This plate is the mounting face of an aircraft servo and carries the front bearing of its output shaft. We need 500 a year. Places are (across, up) in mm from the plate's middle, seen from inside.

- Airframe: four No. 10 bolts on an 85 mm square.
- Bearing: 22 mm outside, with a 25 mm flange on the inner side, at (10, -13). It must sit tight under 663 N of radial load.
- Four frame posts with 6 mm spigots, 2.6 long. Those at (23.4, 17.4) and (-14, -41) locate the plate. Those at (-41, 4) and (41, -4) must not fight them.
- A 4 mm spring pin, pressed in from inside, at (20, 40).
- Two rope guards outside, each on an M4 screw, at (37.1, 6) and (21.3, -44.1).
- Two M3 socket screws behind the plate, at (-32, -5.3) and (-14, -26.7), to be reached with a straight key.

A cover 101 mm across ends just behind the plate, which should shield its rim. Heat from inside leaves through this plate.

It's a flat piece with many holes, so I cut it by laser from 6061, which also spreads the heat. Bearing seat, post holes, guard holes and the spring pin's hole are then finished in one set-up on the mill, which keeps them true to each other. The laser alone is too coarse for the pin's press fit.

The plate is 101.6 mm square, just over the cover's 101. At 3.2 mm it's 0.6 thicker than the spigots are long, so screw heads can clamp it on the posts' shoulders.

The bearing seat is 21.98 mm for a press fit. Under 663 N its 2.8 mm of straight bore sees 663 / (22 × 2.8) = 11 MPa. Two post holes are 6.0 mm and locate; the other two are 6.2 mm and leave play. The guards' screws run into self-clinching nuts in 5.4 mm holes, so nobody has to hold a nut inside. Two 6 mm holes let the key through. The bores for bearing, posts and spring pin have a 0.4 mm lead-in on the inner face. The anodising is masked.

The part in FreeCAD (millimetres):

```python
"""Base plate."""

import math

import FreeCAD as App
import Part
from FreeCAD import Vector


def polar(radius, angle):
    a = math.radians(angle)
    return Vector(radius * math.cos(a), radius * math.sin(a), 0)


LEAD_IN = 0.4  # chamfer of bores
PLATE = 101.6
PLATE_T = 3.2
PLATE_CORNER = 6
MOUNT_SQUARE = 85  # four No. 10-32 mounting bolts
MOUNT_HOLE = 5.1  # clearance for AN3 (No. 10) bolts
OUTPUT_AT = Vector(10, -13, 0)
MODULE = 0.8
GEAR_TEETH = 60
MESH_ANGLE = 110  # from the output shaft toward the motor
SOLENOID_AT = Vector(-23, -16, 0)
SOLENOID_PCD, SOLENOID_SCREW_ANGLES = 28, (130, 310)  # the two M3 screws behind the plate
PIVOT_OFFSET = 23  # from the gear's pitch circle to a locating post, square to MESH_ANGLE
PIVOT_AT = OUTPUT_AT + polar(MODULE * GEAR_TEETH / 2, MESH_ANGLE) + polar(PIVOT_OFFSET, MESH_ANGLE - 90)
PIN_D = 4
SPIGOT_D = 6
SPIGOT_FREE_HOLE = 6.2
FRAME_ANCHOR_AT = Vector(20, 40, 0)
DOWEL_POSTS = [PIVOT_AT, Vector(-14, -41, 0)]
FREE_POSTS = [Vector(-41, 4, 0), Vector(41, -4, 0)]
SOLENOID_SCREWS = [SOLENOID_AT + polar(SOLENOID_PCD / 2, angle) for angle in SOLENOID_SCREW_ANGLES]
KEY_HOLE = 6
BEARING_D = 22
FRONT_SEAT_D = BEARING_D - 0.02
POST_BORES = [(DOWEL_POSTS, SPIGOT_D), (FREE_POSTS, SPIGOT_FREE_HOLE)]  # posts with their hole diameters
CAPSTAN_D = 58
GUARD_D = 7
GUARD_GAP = 0.6
CLINCH_HOLE = 5.4
GUARD_ANGLES = (35, -70)
GUARDS_AT = [OUTPUT_AT + polar(CAPSTAN_D / 2 + GUARD_GAP + GUARD_D / 2, angle) for angle in GUARD_ANGLES]

plate = Part.makeBox(PLATE, PLATE, PLATE_T, Vector(-PLATE / 2, -PLATE / 2, 0))
corners = [e for e in plate.Edges if abs(e.BoundBox.ZLength - PLATE_T) < 0.01]
plate = plate.makeFillet(PLATE_CORNER, corners)

m = MOUNT_SQUARE / 2
mounts = [Vector(x, y, 0) for x in (-m, m) for y in (-m, m)]
for centres, d in [(mounts, MOUNT_HOLE), (GUARDS_AT, CLINCH_HOLE), (SOLENOID_SCREWS, KEY_HOLE)]:
    for centre in centres:
        plate = plate.cut(Part.makeCylinder(d / 2, PLATE_T + 2, centre - Vector(0, 0, 1)))

for centres, d in [([OUTPUT_AT], FRONT_SEAT_D), *POST_BORES, ([FRAME_ANCHOR_AT], PIN_D)]:
    for centre in centres:
        plate = plate.cut(Part.makeCylinder(d / 2, PLATE_T + 2, centre - Vector(0, 0, 1)))
        plate = plate.cut(
            Part.makeCone(d / 2, d / 2 + LEAD_IN, LEAD_IN, centre + Vector(0, 0, PLATE_T - LEAD_IN))
        )

result = plate
Part.show(result)
```
